While a cabinet's earthing switch is closed, this part must stop a breaker truck from being wound in: moved 18 mm inward along x (from the truck's middle), it enters an 11 mm hole in a 6 mm bar at x 40 to 46 and a 5 mm keeper at x 34.5 to 39.5, and a forced crank then pushes the bar across it with 5.9 kN. It slides in 10.5 mm holes in two lugs, x 141 to 146 and 219 to 224, and through an 11 mm hole in the chassis wall, x 297 to 300; a spring 64 mm long stands on the inner lug and returns it, and at rest it must clear a cam that reaches x 50. A plate 3 mm below its axis drives it, with M4 screws at x 279 and 290, and is fitted by sliding it outward 23 mm to its place at x 273 to 297; 1,500 a year, indoors.

Bar and keeper load the bolt almost like a pair of shears, 6 mm apart between their middles. The keeper takes 5.9 x 100.5 / 106.5 = 5.6 kN, and 5,600 x 6 / 98 mm³ gives about 340 MPa of bending in a 10 mm bolt. S235 would yield, so I turn it from bright C45 bar.

It is 254 mm long. At rest its nose is at x 51, 1 mm clear of the cam. Pushed in, it reaches x 33, and its 1.5 mm chamfer has then left the keeper, which bears on the full diameter.

Two grooves take retaining clips. The one at x 210 holds the spring, and the one at x 242 meets the outer lug after 242 - 224 = 18 mm and ends the stroke.

The flat for the plate is milled 2 mm deep, so the plate cannot turn on the bolt. It starts at x 250, 23 mm further in than the plate's seat, which gives the plate room to be slid out through the wall.

CAD program (CadQuery, mm):

```python
"""Earthing bolt. Lies along z, which is the breaker's x. One clip takes its spring, the other ends its stroke."""

import cadquery as cq

CHASSIS_T = 3
TRAY_HALF = 300
BAR_X = 40
BAR_T = 6
POSITION_CAM_H = 4
EARTHING_D = 10
EARTHING_ENDS = (BAR_X + BAR_T + POSITION_CAM_H + 1, TRAY_HALF + 5)
EARTHING_TRAVEL = 18
EARTHING_CLIPS = (210, 242)
EARTHING_NOSE_X = TRAY_HALF + EARTHING_TRAVEL + 1
EARTHING_FLAT, EARTHING_SEAT, EARTHING_SCREW_X = 3, (273, TRAY_HALF - CHASSIS_T), (279, 290)  # the plate lies under the bolt
EARTHING_ENTRY = EARTHING_NOSE_X - EARTHING_SEAT[1] + 1  # the plate is slid so far along the bolt's flat, out through the tray's wall

CLIP = {5: (11, 0.7), 6: (12, 0.7), 7: (14, 0.9), 8: (16, 1), 10: (20, 1.2), 12: (23, 1.3)}  # DIN 6799 by groove: outside, thickness


def groove(size, z, d):
    """The ring to cut from a shaft of diameter d for a clip's groove at z."""
    return cq.Workplane("XY", origin=(0, 0, z)).circle(d).circle(size / 2).extrude(CLIP[size][1] + 0.05)


def earthing_bolt_blank():
    tip, end = EARTHING_ENDS
    blank = (
        cq.Workplane("XY", origin=(0, 0, tip))
        .circle(EARTHING_D / 2)
        .extrude(end - tip)
        .faces("<Z or >Z")
        .edges()
        .chamfer(1.5)
    )
    for x in EARTHING_CLIPS:
        blank = blank.cut(groove(8, x, EARTHING_D))
    return blank


flat_start = EARTHING_SEAT[0] - EARTHING_ENTRY
flat = cq.Workplane("XY", origin=(-EARTHING_D, -EARTHING_D, flat_start)).box(
    2 * EARTHING_D, EARTHING_D - EARTHING_FLAT, EARTHING_SEAT[1] + 0.5 - flat_start, centered=False
)
screw_holes = (
    cq.Workplane("XZ")
    .pushPoints([(0, x) for x in EARTHING_SCREW_X])
    .circle(4 / 2)
    .extrude(EARTHING_D, both=True)
)

result = earthing_bolt_blank().cut(flat).cut(screw_holes)
```
